The camera of a small drone tilts through 180° between two prongs. Its housing is split through the tilt axis; design the rear half.

Origin on the tilt axis, x to the right, y rearward, z up with the camera level.
- **Front half:** a round shell of 14.6 mm radius with 1.2 mm walls. It has bosses for 1.4 mm screws at (7.5, 8.3) and (−7.5, −8.3) in x and z, driven from behind. Its own ribs bear on the servo's front face, but only from z 5.6 up.
- **Prongs:** bearings of 7.2 mm bore begin about 16.2 mm out on each side. The prongs' faces stand there too, and the bay's rear wall at y 15.
- **Servo:** x −10.9 to 2.6, z −3.3 to 10.2, 6.2 mm thick and centred on the split. This half must locate it and bear its 0.03 N m.
- A 4.3 mm shaft, pressed on the servo and held endways in the left prong, leaves along the axis on the left, and leads up to 1.5 mm thick on the right.

Camera and servo give off heat. Dry outdoor use; 30,000 a year.

Split on its own axis, the housing needs no side cores: each half carries half of both trunnions, and servo, shaft and leads are laid in before it closes. The rear half is moulded in black ABS with 1.2 mm walls.

The drum's 14.6 mm radius matches the front and leaves 0.4 mm to the bay's rear wall. Its ends slope in, from 12 mm out, and clear the prongs by about 0.5 mm beside the trunnions. The trunnions are 7 mm across, which gives 0.1 mm a side in the bearings. Their 5 mm bore passes the shaft on one side and the leads on the other.

Two ribs reach in from the rear wall, hold the servo top and bottom with 0.08 mm of play and bear on its rear face. A third stops it on the right, and its shaft keeps it from sliding left. The torque presses the servo on these ribs and on the front half's. When it pushes the top forward, it acts over the full 13.5 mm height, and 0.03 N m is a couple of only 2.2 N. The other way it has just the 4.6 mm that the front ribs cover, and the couple is 6.5 N, still little for two ribs 1 mm wide that are pressed end on.

Screws sit at the bottom of 3 mm wells, so that short ones reach the front's bosses. Ten slots, 1 mm wide, let warm air out near the top.

CAD program (CadQuery, mm):

```python
"""Camera back."""

import math
import cadquery as cq

BOSS_DRAFT = 0.6
DRUM_R, DRUM_END_R, DRUM_FLAT, DRUM_HALF, DRUM_WALL = 14.6, 11.6, 12, 15.6, 1.2
VENTS, VENT_PITCH, VENT_W, VENT_Z = 10, 2.1, 1, 12.7
TRUNNION_D = 7
TRUNNION_BORE = 5
TRUNNION_END = 18.2
CAMERA_SCREWS, CAMERA_SEAT = [(7.5, 8.3), (-7.5, -8.3)], 2
IMAGER_SIZE = (18, 10)
SERVO_X, SERVO_T, SERVO_Z, SERVO_RIBS = (-10.9, 2.6), 6.2, (-3.3, 10.2), (-9.9, 0.5)  # a 1.7 g servo
CLEAR = 1.6
WELL = 3
WELL_D = 5


def tan(degrees):
    return math.tan(math.radians(degrees))


def about(centre, size):
    return centre - size / 2, centre + size / 2


def drum(inset=0.0):
    r, end, flat, half = DRUM_R - inset, DRUM_END_R - inset * 0.4, DRUM_FLAT - inset * 0.4, DRUM_HALF - inset
    side = [(flat, r), (half - 0.35, end), (half + 0.25, 0)]
    points = side + [(-x, z) for x, z in side[::-1]]
    return cq.Workplane("XZ").polyline(points).close().revolve(360, (0, 0, 0), (1, 0, 0))


def camera_peg(x, z, d, root, tip, draft=BOSS_DRAFT):
    """A round boss, or the pin that forms a hole, along y from root to tip; d is its diameter at the tip."""
    h = abs(tip - root)
    way = cq.Vector(0, math.copysign(1, tip - root), 0)
    return cq.Workplane(obj=cq.Solid.makeCone(d / 2 + h * tan(draft), d / 2, h, cq.Vector(x, root, z), way))


def camera_pad(xs, zs, root, tip, draft=BOSS_DRAFT):
    """A rectangular rib or pocket along y from root to tip, with its sizes at the tip."""
    h = abs(tip - root)
    grow = h * tan(draft)
    plane = cq.Plane((sum(xs) / 2, root, sum(zs) / 2), (1, 0, 0), (0, math.copysign(1, tip - root), 0))
    return (
        cq.Workplane(plane)
        .rect(abs(xs[1] - xs[0]) + 2 * grow, abs(zs[1] - zs[0]) + 2 * grow)
        .extrude(h, taper=draft)
    )


def trunnion(d, reach=TRUNNION_END):
    return cq.Workplane("YZ").workplane(offset=-reach).circle(d / 2).extrude(2 * reach)


def servo_cradle():
    """Ribs in the camera's back that locate the servo, with a lead-in."""
    xs, zs = (SERVO_X[0] - 1, SERVO_X[1] + 0.1), (SERVO_Z[0] - 0.08, SERVO_Z[1] + 0.08)
    low, high, clear = SERVO_Z[0] - 1.5, SERVO_Z[1] + 1.5, IMAGER_SIZE[1] / 2 + 0.6
    cradle = camera_pad((xs[1] + 0.01, xs[1] + 1.2), (clear, SERVO_Z[1] - 1), 20, -1)
    for x in SERVO_RIBS:
        cradle = cradle.union(camera_pad(about(x, 1), (low, high), 20, -1))
    lead_in = camera_pad((xs[0] + 0.1, xs[1] - 0.1), (zs[0] + 0.1, zs[1] - 0.1), -0.1, 0.6, 45)
    return cradle.cut(camera_pad(xs, zs, -2, SERVO_T / 2)).cut(lead_in)


room = drum(DRUM_WALL).cut(servo_cradle())
for x, z in CAMERA_SCREWS:
    room = room.cut(camera_peg(x, z, WELL_D + 0.1, 20, -1))

back = (
    drum()
    .union(trunnion(TRUNNION_D))
    .intersect(cq.Workplane("XY").box(60, 30, 60, centered=(True, False, True)))
    .cut(room)
    .cut(trunnion(TRUNNION_BORE, 20))
)
for k in range(VENTS):
    x = (k - (VENTS - 1) / 2) * VENT_PITCH
    back = back.cut(camera_pad(about(x, VENT_W), (VENT_Z, DRUM_R + 1), 9, 1.6))
for x, z in CAMERA_SCREWS:
    back = back.cut(camera_peg(x, z, WELL, 20, CAMERA_SEAT))
back = back.cut(cq.Workplane("XZ").pushPoints(CAMERA_SCREWS).circle(CLEAR / 2).extrude(-5))

result = back
```
